The top of a heat press's column needs a cover that also carries the control panel and shields the electronics behind it. It goes over two column plates whose outer faces are 172 mm apart. Each plate has two M4 threads; taking the upper one as datum, the lower is 259 mm further back and 228 mm down. The panel is 172.6 mm wide and leans back 23°. Its outer face passes 104 mm straight above the datum. A 120 x 80 mm controller board sits behind it and must go in and come out with cover and panel in place. About 20 W of heat rises out of the column in a dry, linty workshop. We need 400 a year.

This is a light cover with no load beyond handling, so I make it from 2 mm DC01 sheet, laser-cut, folded and powder-coated. At 400 a year that needs no tooling. One sloping roof, 433 mm long at 55.5°, folds down into two flat cheeks. Their inner faces are 172.6 mm apart, which leaves 0.3 mm a side over the column for coat and bend error and suits the panel's width.

Each cheek has two 4.5 mm holes for the M4 screws. It also has a row of 17 slots, 4 mm wide and 70 down to 20 mm long, to let the warm air out.

The board cannot pass the panel, so the roof has an opening of 128 x 170 mm behind it. That gives a 120 mm board 4 mm a side. Four 5.4 mm holes round the opening take clinch nuts for a lid, because 2 mm sheet is too thin for a useful M4 thread.

CAD program (CadQuery, mm):

```python
"""Housing. x runs forward to the operator, z up, and y = 0 is midway between the column plates.
The datum, the upper M4 thread, is at x = -324, z = 578."""

from math import cos, radians, sin
import cadquery as cq

SIDES = (-1, 1)


def step(point, length, angle):
    return point[0] + length * cos(radians(angle)), point[1] + length * sin(radians(angle))


def corners(x, y):
    return [(i * x, j * y) for i in SIDES for j in SIDES]


FRAME_Y = 86
SHEET, FIT = 2, 0.3  # a folded part's room on each side, for coat, bend and weld
COVER_Y = FRAME_Y + FIT + SHEET
ROOF_START, ROOF_L, ROOF_ANGLE = (-593, 396), 433, 55.5
CHEEK_BULGE, CHEEK_EDGE = (-288, 670), [(-283, 570), (-361, 570), (-575, 360), (-575, 340), (ROOF_START[0], 340), (ROOF_START[0], 388)]
HOUSING_SCREWS, CHEEK_NOTCH = [(-324, 578), (-583, 350)], (-313, 570)
HATCH_AT = 295
HATCH_OPENING = (128, 170)
HATCH_R = 3
HATCH_SCREWS = corners(72, 70)
VENT_FIRST, VENT_LAST, VENT_L, VENTS, VENT_W = (-365, 641), (-528, 456), (70, 20), 17, 4
VENT_TAIL = [(-537, 452), (-533, 440), (-577, 396)]
PANEL_TILT = 23
CLINCH_HOLE = 5.4


def slope(start, angle):
    return cq.Plane((start[0], 0, start[1]), (0, -1, 0), (-sin(radians(angle)), 0, cos(radians(angle))))


ROOF = slope(ROOF_START, ROOF_ANGLE)

half = COVER_Y - 2 * SHEET
low = step(ROOF_START, 2 * SHEET, ROOF_ANGLE - 90)
high = step(low, ROOF_L, ROOF_ANGLE)

# roof with a bend along each side, drawn across the slope
right, left = (half, -2 * SHEET), (-half, -2 * SHEET)
roof = (
    cq.Workplane(cq.Plane(ROOF.origin, (0, 1, 0), ROOF.yDir))
    .moveTo(-half, 0)
    .lineTo(half, 0)
    .threePointArc(step(right, 2 * SHEET, 45), (COVER_Y, -2 * SHEET))
    .lineTo(COVER_Y - SHEET, -2 * SHEET)
    .threePointArc(step(right, SHEET, 45), (half, -SHEET))
    .lineTo(-half, -SHEET)
    .threePointArc(step(left, SHEET, 135), (SHEET - COVER_Y, -2 * SHEET))
    .lineTo(-COVER_Y, -2 * SHEET)
    .threePointArc(step(left, 2 * SHEET, 135), (-half, 0))
    .close()
    .extrude(ROOF_L)
)

# hatch opening and its clinch holes
hatch = (
    cq.Workplane(ROOF)
    .center(0, HATCH_AT)
    .rect(HATCH_OPENING[0] - 2 * HATCH_R, HATCH_OPENING[1] - 2 * HATCH_R)
    .offset2D(HATCH_R)
    .extrude(-SHEET)
    .pushPoints(HATCH_SCREWS)
    .circle(CLINCH_HOLE / 2)
    .extrude(-SHEET)
)
roof = roof.cut(hatch)

# cheek
cheek = (
    cq.Workplane("XZ", origin=(0, SHEET - COVER_Y, 0))
    .moveTo(*high)
    .threePointArc(CHEEK_BULGE, CHEEK_EDGE[0])
)
for point in CHEEK_EDGE[1:] + [low]:
    cheek = cheek.lineTo(*point)
cheek = cheek.close().extrude(SHEET)

# vents
for k in range(VENTS):
    share = k / (VENTS - 1)
    at = tuple(a * (1 - share) + b * share for a, b in zip(VENT_FIRST, VENT_LAST))
    length = VENT_L[0] * (1 - share) + VENT_L[1] * share
    cheek = cheek.pushPoints([at]).slot2D(length, VENT_W, 90 + PANEL_TILT)
cheek = cheek.cutBlind(SHEET)
cheek = cheek.polyline(VENT_TAIL).close().cutBlind(SHEET)

# screw holes and notch
cheek = cheek.pushPoints(HOUSING_SCREWS).circle(4.5 / 2).cutBlind(SHEET)
cheek = cheek.pushPoints([CHEEK_NOTCH]).circle(6 / 2).cutBlind(SHEET)

housing = roof.union(cheek).union(cheek.mirror("XZ"))

result = housing
```
